If a 140 kg slope mower rolls over, a hoop across the machine must keep its weight off the engine. It stands upright in 28.8 mm holes through two foot plates, 4.76 mm thick, which lie on two frame rails, with its legs centred 291 mm either side of the middle. Heights count from the rails' top. In the hoop's plane, keep clear a space 255 mm to either side up to 150 mm high, and 210 mm to either side up to 285 mm. Two lengthwise cage tubes run back from it at 312 mm height, 236 mm from the middle. The top may not exceed 500 mm. Upside down, the full 1,370 N can rest on the middle of the top. It gets rained on and scraped by branches. We need 500 a year.

One continuous tube needs no joint at the shoulders, where a roll hits first. I bend it from 28 mm S235 tube with a 2 mm wall, with four bends in one plane. All have a 70 mm centreline radius, 2.5 times the diameter, so one tool makes them in one clamping plane.

The legs lean in slightly to 250 mm height. The shoulders then slope to a top bar whose upper side is 410 mm above the rails. The shape clears the engine, sheds branches and passes through the points where the lengthwise tubes join.

For strength I ignore any help from those tubes and from the feet's sideways grip. Half the weight, 687 N, then acts at a lever of 291 mm. On a section modulus of 992 mm³ that is 201 MPa, below S235's 235. A hard landing can still dent the hoop.

The model, in FreeCAD:

```python
"""Main hoop.

z counts from the ground, with the rails' top at 228; the hoop's plane is y = -310.
The legs end 1 mm above the rails, inside the foot plates' holes.
"""

import math

import FreeCAD as App
import Part
from FreeCAD import Vector

TUBE_H = 50
RAIL_Z = 203
RAIL_TOP = RAIL_Z + TUBE_H / 2
MAIN_D = 28
CAGE_WALL = 2
MAIN_BEND = 70
MAIN_Y = -310
MAIN_HALF = [(291, MAIN_Y, RAIL_TOP + 1), (274, MAIN_Y, 478), (185, MAIN_Y, 624)]
MAIN_PATH = [*MAIN_HALF, *[(-x, y, z) for x, y, z in MAIN_HALF[::-1]]]
path = [Vector(*p) for p in MAIN_PATH]
diameter = MAIN_D
radius = MAIN_BEND

edges = []
start = path[0]
for before, corner, after in zip(path, path[1:], path[2:]):
    u = (before - corner).normalize()
    v = (after - corner).normalize()
    half_angle = u.getAngle(v) / 2
    setback = radius / math.tan(half_angle)
    bend_start = corner + u * setback
    bend_end = corner + v * setback
    bend_mid = corner + (u + v).normalize() * (radius / math.sin(half_angle) - radius)
    edges.append(Part.LineSegment(start, bend_start).toShape())
    edges.append(Part.Arc(bend_start, bend_mid, bend_end).toShape())
    start = bend_end
edges.append(Part.LineSegment(start, path[-1]).toShape())
spine = Part.Wire(edges)


def sweep(r):
    profile = Part.Wire(Part.Circle(path[0], path[1] - path[0], r).toShape())
    return spine.makePipeShell([profile], True, False)


tube = sweep(diameter / 2).cut(sweep(diameter / 2 - CAGE_WALL))

result = tube
Part.show(result)
```
